- Carries one free rear wheel of a tugger on the outside of its frame.
- Datum: the outer face of a 5 mm steel frame cheek with a 16 mm hole. At least 30 mm is free behind the cheek.
- Two 6004 bearings (20 mm bore, inner ring 27 mm outside) and a spacer make a stack 37 mm long that starts 9 mm out.
- A 26 mm washer under an M8 x 16 screw clamps the stack from the outer end.
- The hub turns around the axle with an opening of 37 mm.
- The wheel's middle is 33 mm out. It carries 175 N; allow three times that for shocks.
- The axle must not turn while it is fitted.
- Quantity: 120 a year.

The axle has to pass a 16 mm hole, so its inner end is an M16 thread for a nut behind the cheek. I turn it from 27 mm hexagon bar and leave 4 mm of hexagon against the cheek: a spanner holds it there while the nut is tightened. Across its corners it is 31 mm, which clears the hub's opening. The last 1 mm before the hexagon is a plain land, turned to 15.8 mm, +0/-0.1: at 16 mm it would have no clearance in the 16 mm hole and could jam before the hexagon seats. Now it has 0.2 to 0.3 mm.

A 26 mm collar runs on to 9 mm and meets only the bearing's inner ring. The journal is 19.99 mm in diameter and ends 45.2 mm out. The bearing stack ends at 46 mm, so the washer clamps the rings and not the axle's end. That end has an M8 thread 17 mm deep.

The weakest section is the 13 mm relief behind the flange. With 525 N at 36.5 mm it sees 19.2 N m, or 89 MPa, even without help from the nut's clamping. C45 takes that easily.

CAD program (build123d, mm):

```python
"""Stub axle."""

from build123d import *

CHEEK_X = 158
REAR_X = 171
INNER_BEARING = -4
JOURNAL_D, AXLE_TAP = 19.99, 17
STUB_HEX, STUB_COLLAR = 27, REAR_X + INNER_BEARING - CHEEK_X
STUB_JOURNAL = [(STUB_HEX, 4), (26, 4.5), (26, STUB_COLLAR), (JOURNAL_D, STUB_COLLAR), (JOURNAL_D, STUB_COLLAR + 35.2), (18, STUB_COLLAR + 36.2)]
STUB_THREAD = [(13, -27), (16, -25.5), (16, -3.5), (13, -3.5), (13, -1), (15.8, -1), (15.8, 0)]  # the land at its end, +0/-0.1, clears the cheek's 16 mm hole
BASE = (Align.CENTER, Align.CENTER, Align.MIN)
DOWN = (0, 0, -1)
PITCH = {3: 0.5, 4: 0.7, 5: 0.8, 6: 1, 8: 1.25, 16: 2}


def aim(at, z, x=None):
    """The place at a point whose z looks along z."""
    return Location(Plane(at, x_dir=x or ((0, 1, 0) if abs(z[0]) > 0.9 else (1, 0, 0)), z_dir=z))


def holes(d, length, places):
    """Cuts holes that run from each place along its z."""
    with Locations(*places):
        Cylinder(d / 2, length, align=BASE, mode=Mode.SUBTRACT)


def blind_holes(d, full, places):
    """Tapped blind holes: the thread, the core drilled three pitches deeper, and the drill's point."""
    core = d - PITCH[d]
    holes(d, full, places)
    holes(core, full + 3 * PITCH[d], places)
    with Locations(*[p * Pos(0, 0, full + 3 * PITCH[d]) for p in places]):
        Cone(core / 2, 0, 0.3 * core, align=BASE, mode=Mode.SUBTRACT)


def outline(points, radius=0, plane=Plane.XY):
    """A polygon; a point's third number, or else radius, rounds its corner."""
    with BuildSketch() as shape:
        with BuildLine():
            Polyline(*[p[:2] for p in points], close=True)
        make_face()
        for x, y, *own in points:
            if r := own[0] if own else radius:
                fillet(shape.vertices().sort_by_distance((x, y, 0))[0], r)
    return plane * shape.sketch


def section(points):
    """The half section of a round piece, from (diameter, z) points."""
    return outline([(d / 2, z) for d, z in points], plane=Plane.XZ)


with BuildPart() as stub:
    points = STUB_THREAD + [(2 * STUB_HEX, 0), (2 * STUB_HEX, 4)] + STUB_JOURNAL
    revolve(section([(0, points[0][1])] + points + [(0, points[-1][1])]), Axis.Z)
    with BuildSketch():
        RegularPolygon(STUB_HEX / 2, 6, major_radius=False)
    extrude(amount=100, both=True, mode=Mode.INTERSECT)
    blind_holes(8, AXLE_TAP, [aim((0, 0, points[-1][1]), DOWN)])

result = stub.part
```
